The joint between a drone battery's case and its lid needs a seal against spray mist and rain.

Both parts share one outline, 151 × 195 mm with 6 mm corners. At the front a panel 100 mm wide stands out 3 mm more. Measured from the outline's centre, the lid rests on four round feet, 4.8 mm across, at x = ±71, y = ±93. They hold the joint open by exactly 1 mm at the corners, and a screw goes down through each.

The case's wall is 2.2 mm thick at the rim, with a solid boss under each foot, which at the rim reaches only 2.5 mm inward from the screw's axis. Cells, leads and a circuit board fill the inside, so nothing should reach more than 5 mm in from the edge, except at the feet. The lid is a PC-ABS tray 10 mm deep with 2.2 mm walls, and comes off only for repair. 5,000 batteries a year.

The feet fix the gap at the corners, so there the seal only has to fill it. Closed-cell foam 1.5 mm thick is squeezed by a third in 1 mm. It needs little force, but a long lid held at four corners still bows. A very soft grade, 10 kPa at that squeeze, lifts the middle of its long sides by 0.2 mm and stays squeezed by a fifth; a common one, at 30 kPa, lifts them by 0.4 mm and keeps only 0.1 mm of its squeeze. So the foam must be the very soft grade. That leaves nothing for the pad over the cells, which is 140 × 160 mm and squeezed from 8 mm to 6.8 under the lid. Even at 2 kPa it pushes with 45 N, three times as hard as the foam, and lifts the long sides by about 0.7 mm. That is more than the foam's whole squeeze of 0.5 mm, so as drawn the joint opens midway. The pad must be left out: the cells are taped to each other and to the case, and the 6.8 mm over them stays free for them to swell. Then, on the first closed batteries, the gap midway may be 1.2 mm at most, or the lid needs ribs.

The outside follows the shared outline, front panel included. The band is 3.2 mm wide, 1 mm more than the case's wall, so it still covers the wall if it is stuck on a little askew.

At the corners the band widens round the feet, each of which passes through a 4.8 mm hole. The foam closes round the foot, but it doesn't seal the screw: on the inner side the case's boss reaches only 0.1 mm beyond the foot, so the foam has nothing to press on there, and water that creeps down a screw can get in under the foot. So the lid's designer is asked for a rubber washer under each screw's head, 3 mm inside, 6 mm outside and 1 mm thick, which keeps the water out of the screw's hole. The lid's step under the head has room for it, 3.1 mm from the screw's axis, and the 9.5 mm screw still reaches 5 mm into the boss. The model doesn't have these washers yet, and the battery mustn't be made without them.

It is one closed frame, without joints that could leak. It is cut from sheet on a steel-rule die and bonded to the lid, so it comes away with it at a repair.

CAD program (build123d, mm):

```python
"""Lid gasket."""

import math
from build123d import *

CUT = Mode.SUBTRACT
GASKET_W = 3.2
SEAM_FOAM = 1.5
BATTERY_SIZE = (151, 195, 70)
CASE_ROUND = 6
LID_FOOT_D = 4.8
CASE_SCREW = (71, 93)
PANEL_W = 100
PANEL_RISE = 3


def turned(profile, on=Plane.XY, mode=Mode.ADD):
    """Revolves a profile of (radius, height) points about a plane's normal."""
    with BuildPart() as feature:
        with BuildSketch(Plane.XZ):
            Polygon(*profile, align=None)
        revolve(axis=Axis.Z)
    add(on * feature.part, mode=mode)


def post(d, z0, z1, lean=0, on=Plane.XY, mode=Mode.ADD):
    """A round boss or hole, d across at z0, that narrows by its lean toward z1."""
    turned([(0, z0), (d / 2, z0), (d / 2 - abs(z1 - z0) * math.tan(math.radians(lean)), z1), (0, z1)], on, mode)


def prism(outline, z0, z1, lean=0, radius=0, on=Plane.XY, mode=Mode.ADD):
    """An outline at z0 with rounded corners, extruded to z1 and narrowing by its lean, the draft."""
    way = Vector(0, 0, 1 if z1 > z0 else -1)
    with BuildPart() as feature:
        with BuildSketch(Plane.XY.offset(z0)) as flat:
            Polygon(*outline, align=None)
            if radius:
                fillet(flat.vertices(), radius)
        extrude(amount=abs(z1 - z0), dir=way)
        if lean:
            draft([f for f in feature.faces() if abs(f.normal_at().Z) < 0.5], Plane((0, 0, z0), z_dir=way), lean)
    add(on * feature.part, mode=mode)


def rect(width, height, x=0, y=0):
    return span(x - width / 2, x + width / 2, y - height / 2, y + height / 2)


def span(x0, x1, y0, y1):
    return [(x0, y0), (x1, y0), (x1, y1), (x0, y1)]


def corners(x, y):
    return [(x, y), (-x, y), (-x, -y), (x, -y)]


CASE_FRONT = BATTERY_SIZE[1] / 2


def case_outline(inset=0):
    return rect(BATTERY_SIZE[0] - 2 * inset, BATTERY_SIZE[1] - 2 * inset)


def case_corners(reach, z0, z1, lean):
    """Cuts the four corners away, as far as the reach inside their screws."""
    for x, y in corners(*CASE_SCREW):
        prism(span(x - math.copysign(reach, x), x + math.copysign(12, x), y - math.copysign(reach, y), y + math.copysign(12, y)), z0, z1, lean, reach, mode=CUT)


with BuildPart() as opening:
    prism(case_outline(GASKET_W), 0, SEAM_FOAM, 0, 1)
    prism(span(GASKET_W - PANEL_W / 2, PANEL_W / 2 - GASKET_W, GASKET_W - CASE_FRONT - PANEL_RISE, 0), 0, SEAM_FOAM, 0, 1)
    case_corners(LID_FOOT_D / 2 + 2, 0, SEAM_FOAM, 0)
with BuildPart() as gasket:
    prism(case_outline(), 0, SEAM_FOAM, 0, CASE_ROUND)
    prism(span(-PANEL_W / 2, PANEL_W / 2, -CASE_FRONT - PANEL_RISE, 0), 0, SEAM_FOAM, 0, 2)
    add(opening.part, mode=CUT)
    with Locations(*corners(*CASE_SCREW)):
        post(LID_FOOT_D, 0, SEAM_FOAM, mode=CUT)

result = gasket.part
```
